- Exchangeable tray for seven seedling tubes on a planting drone; five a year.
- Datum: top of the fixed base, under the carriage's centre; x along the row.
- Tubes: 40 mm outside, 0.8 mm wall, 200 mm long, 42 mm apart, feet at z = 13. Plugs fall out below.
- Carriage: 2 mm deck, top at z = 15, from x = −120. Its opening is 49.6 mm wide and ends at x = 150; the tray slides in toward +x.
- Hold-downs on the deck lean over the tray from y = ±30.5, 6 mm inward per 10 mm of height.
- Latch: 4 mm sprung pin at x = 164, down to z = 4.5, lifting 4 mm.
- A loose plate, 41 x 1.5 mm, with its underside at z = 4, holds the plugs until pulled out toward −x.
- Load: 0.5 kg of seedlings, 3 g landings.
- It must not go in end for end. Gloved hands, mud.

Tube seats, a hidden slot, a dovetail and a latch in one piece suit powder printing in PA12, which needs neither supports nor tooling.

The body is 300 x 48 mm and clears the base by 1 mm. Each tube is glued 12 mm deep into a 40.3 mm seat. The hole goes on at 38.4 mm, the tube's own bore, so that no edge catches a plug.

Side wings rest on the deck, and their sloping flanks follow the hold-downs with 0.5 mm of play. Lead-ins of 6 x 2 mm at the front lift them on to the deck.

A 16 mm wide tongue reaches forward under the latch. Its 30 degree ramp starts at z = 3.5, below the pin, and lifts it until it drops into a 4.5 mm hole. The pin has only 0.25 mm to spare each way, so if the body's front met the end of the carriage's opening at x = 150, mud between the two, or the 0.3 mm by which a print may be out, could keep it from dropping in. The front between the wings is therefore cut back by 1 mm, to x = 149, from z = 12 up, which leaves 0.7 mm for mud even on a print that is 0.3 mm too long. The pin alone places the tray; pushed past it, the tray is drawn back until the pin drops.

The slot for the loose plate is 42 mm wide and leaves 3 mm walls. A heel at the rear hits the deck if the tray is turned round.

The model, in FreeCAD:

```python
"""Tray."""

from math import radians, tan
import FreeCAD as App
import Part
from FreeCAD import Vector

LEAD_IN = 0.5
SHEET = 2
CELLS = 7
CELL_PITCH = 42
CELL_D = 40
CELL_WALL = 0.8
CELL_SEAT = 13
CARRIAGE_Z = 13
TRAY_L, TRAY_W, TRAY_H, TRAY_WING, TRAY_PLAY = 300, 48, 25, 30, 0.5
CARRIAGE_TOP = CARRIAGE_Z + SHEET
CARRIAGE_END = 178
LATCH_X = 164
TRAY_HEEL, WING_LEAD_IN = (8, 5), (6, 2)
FRONT_GAP = 1
TONGUE_W, TONGUE_Z, RAMP_H, RAMP_ANGLE = 16, (2, 7.5), 4, 30
RETAINER_Z, RETAINER_W, RETAINER_T = 4, 41, 1.5


def block(xs, ys, zs):
    return Part.makeBox(xs[1] - xs[0], ys[1] - ys[0], zs[1] - zs[0], Vector(xs[0], ys[0], zs[0]))


def prism(points, along):
    return Part.Face(Part.makePolygon(points + points[:1])).extrude(along)


def holes(shape, places, d, depth, lead_in=0):
    """Holes down the z of each place, with a 90 degree mouth."""
    for x, y, z in places:
        shape = shape.cut(Part.makeCylinder(d / 2, depth, Vector(x, y, z - depth)))
        if lead_in:
            shape = shape.cut(Part.makeCone(d / 2, d / 2 + lead_in, lead_in, Vector(x, y, z - lead_in)))
    return shape


CELL_X = [(k - (CELLS - 1) / 2) * CELL_PITCH for k in range(CELLS)]

half, side, (low, top) = TRAY_L / 2, TRAY_W / 2, TONGUE_Z
section = [(-side, 1), (side, 1), (side, CARRIAGE_TOP), (TRAY_WING, CARRIAGE_TOP), (side, TRAY_H), (-side, TRAY_H), (-TRAY_WING, CARRIAGE_TOP), (-side, CARRIAGE_TOP)]
tray = prism([Vector(-half, y, z) for y, z in section], Vector(TRAY_L, 0, 0))
for way in (-1, 1):  # lead-ins lift the wings onto the carriage
    lead = [(half - WING_LEAD_IN[0], CARRIAGE_TOP), (half, CARRIAGE_TOP), (half, CARRIAGE_TOP + WING_LEAD_IN[1])]
    tray = tray.cut(prism([Vector(x, way * side, z) for x, z in lead], Vector(0, way * TRAY_WING, 0)))
tray = tray.cut(block((half - FRONT_GAP, half), (-side, side), (CARRIAGE_Z - 1, TRAY_H)))  # keeps the front off the deck, so that the latch pin alone places the tray
tray = tray.fuse(block((-half, TRAY_HEEL[0] - half), (-TRAY_WING, TRAY_WING), (CARRIAGE_TOP - TRAY_HEEL[1], CARRIAGE_TOP)))  # the heel butts on the carriage if the tray is offered end for end
# tongue, whose ramp lifts the spring pin
tongue = [(half - 2, low), (CARRIAGE_END, low), (CARRIAGE_END, top - RAMP_H), (CARRIAGE_END - RAMP_H / tan(radians(RAMP_ANGLE)), top), (half - 2, top)]
tray = tray.fuse(prism([Vector(x, -TONGUE_W / 2, z) for x, z in tongue], Vector(0, TONGUE_W, 0))).removeSplitter()
tray = holes(tray, [(LATCH_X, 0, top)], 4.5, top - low, LEAD_IN)
tray = holes(tray, [(x, 0, TRAY_H) for x in CELL_X], CELL_D + 0.3, TRAY_H - CELL_SEAT)
tray = holes(tray, [(x, 0, TRAY_H) for x in CELL_X], CELL_D - 2 * CELL_WALL, TRAY_H)
tray = tray.cut(block((-half, half - 2), (-RETAINER_W / 2 - TRAY_PLAY, RETAINER_W / 2 + TRAY_PLAY), (RETAINER_Z, RETAINER_Z + RETAINER_T + 0.6)))

result = tray.removeSplitter()
Part.show(result)
```
